This piece connects the piston rod of a prosthetic knee's air cylinder to the knee's head. Origin at the centre of the head's pivot; z up along the rod's axis, x forward, mm, knee straight.

- Pivot: a needle cup, 8 outside and 8 wide, on a 4 pin. The head's cheeks stand 8.4 apart, and only the steel cup may touch them.
- Piston rod: 8 diameter, its shoulder at z = −24.3, with an M5 × 0.5 tip 6.5 long.
- In the way: a 9 cross pin centred at (2.9, −12.6). It is nearest when straight, and moves away as the knee bends.
- Load: 430 N of push and 310 N of pull along the rod, at 6 bar.
- Motion: 162° about the pivot.
- Wanted: 800 a year, light, for outdoor use.

The cross pin stands almost on the rod's line, so the eye has to go round it. I crank it backward: a hollow of 5.4 mm radius clears the pin by 0.9 mm, and the back swells to 9.5 mm behind the rod's line. The neck left there is about 7 mm deep and 7.4 mm wide. With its middle 6 mm off the line, 430 N gives 43 MPa of bending and 8 MPa direct. 7075-T6 carries that easily and keeps the piece light.

The eye is 7.4 mm wide, so the 8 mm cup stands 0.3 mm proud on each side and alone meets the cheeks. The ring around the cup has 1.5 mm of wall.

The foot is 9 mm deep and tapped M5 × 0.5 from below. The thread opens into the hollow, which gives the tap a way out. The outline is milled from bar in one holding, together with the cup's seat, and then anodised. The seat is 7.98 mm, in the middle of the R6 that a drawn cup needs in light metal, 7.975 to 7.984 mm. The 0.03 mm of press that suits the knee's larger cups would make it 7.97, which is 0.005 mm too tight. The seat is plugged in the bath, since a 10 µm film would narrow it by 7 to 10 µm, and the whole tolerance is 9.

The part in FreeCAD (millimetres):

```python
"""Rod eye."""

import FreeCAD as App
import Part
from FreeCAD import Vector
from math import acos, atan2, cos, degrees, hypot, radians, sin


def polar(length, angle, start=(0, 0)):
    """The point that lies so far from start, at this angle from the first axis."""
    return start[0] + length * cos(radians(angle)), start[1] + length * sin(radians(angle))


def bearing_of(start, end):
    return degrees(atan2(end[1] - start[1], end[0] - start[0]))


def span(start, end):
    return hypot(end[0] - start[0], end[1] - start[1])


def seen_from(origin, lean, point):
    """A point in the frame of a piece that stands at origin and leans back by this angle."""
    return polar(span(origin, point), bearing_of(origin, point) - lean)


C = (-29, 164.5)  # cross pin; C, E and F are (x, z) in the whole knee
E = (18.5, 43.5)  # lower pivot of the cylinder
F = (-36.5, 175)  # rod eye on head, the origin of this piece
CYLINDER_LEAN = bearing_of(E, F) - 90
EYE_PRESS = 0.02  # R6 is looser on so small a cup
BREAK = 0.3
EYE_BEARING = (4, 8, 8)
EYE_SEAT = EYE_BEARING[1] - EYE_PRESS  # R6 too: 7.975 to 7.984
ROD_TIP_D = 5
EYE_R, EYE_DROP, EYE_FOOT_R, EYE_CRANK, EYE_GAP_R, EYE_TAPPED = 5.5, 24.3, 4.5, (0, -11.5, 9.5), 5.4, 9.3
EYE_WIDTH = EYE_BEARING[2] - 2 * BREAK  # the steel cup stands proud of the eye, and alone meets the head's cheeks
EYE_C = seen_from(F, CYLINDER_LEAN, C)
SIDES = (-1, 1)


def belt(*wheels):
    """The outline (x, z) of a belt laid anticlockwise round wheels (x, z, radius). A negative radius is a hollow."""
    normals = [bearing_of(a, b) - degrees(acos((a[2] - b[2]) / span(a, b))) for a, b in zip(wheels, wheels[1:] + wheels[:1])]

    def rim(wheel, angle):
        x, z = polar(wheel[2], angle, wheel)
        return Vector(x, 0, z)

    edges = []
    for k, wheel in enumerate(wheels):
        radius, after = wheel[2], wheels[(k + 1) % len(wheels)]
        wrap = (normals[k] - normals[k - 1]) % 360 - 360 * (radius < 0)
        edges.append(Part.Arc(*(rim(wheel, normals[k - 1] + wrap * part) for part in (0, 0.5, 1))).toShape())
        edges.append(Part.LineSegment(rim(wheel, normals[k]), rim(after, normals[k])).toShape())
    return Part.Face(Part.Wire(edges))


def mouth(d, size, point, inward):
    """The lead-in chamfer of a hole that runs inward from point."""
    return Part.makeCone(d / 2 + size, d / 2 - size, 2 * size, point, inward)


def eye_outline():
    """The eye is cranked to pass behind pin C."""
    toe = EYE_FOOT_R - 1
    return belt((0, 0, EYE_R), EYE_CRANK, (-toe, 1 - EYE_DROP, 1), (toe, 1 - EYE_DROP, 1), (toe, EYE_C[1] - EYE_GAP_R - 1.1, 1), (*EYE_C, -EYE_GAP_R))


eye = eye_outline().translated(Vector(0, -EYE_WIDTH / 2, 0)).extrude(Vector(0, EYE_WIDTH, 0))
rims = [e for e in eye.Edges if abs(abs(e.CenterOfMass.y) - EYE_WIDTH / 2) < 1e-4]
eye = eye.makeChamfer(BREAK, rims)
eye = eye.cut(Part.makeCylinder(EYE_SEAT / 2, EYE_WIDTH, Vector(0, -EYE_WIDTH / 2, 0), Vector(0, 1, 0)))
for side in SIDES:
    eye = eye.cut(mouth(EYE_SEAT, BREAK, Vector(0, side * EYE_WIDTH / 2, 0), Vector(0, -side, 0)))
eye = eye.cut(Part.makeCylinder(ROD_TIP_D / 2, EYE_TAPPED, Vector(0, 0, -EYE_DROP)))

result = eye
Part.show(result)
```
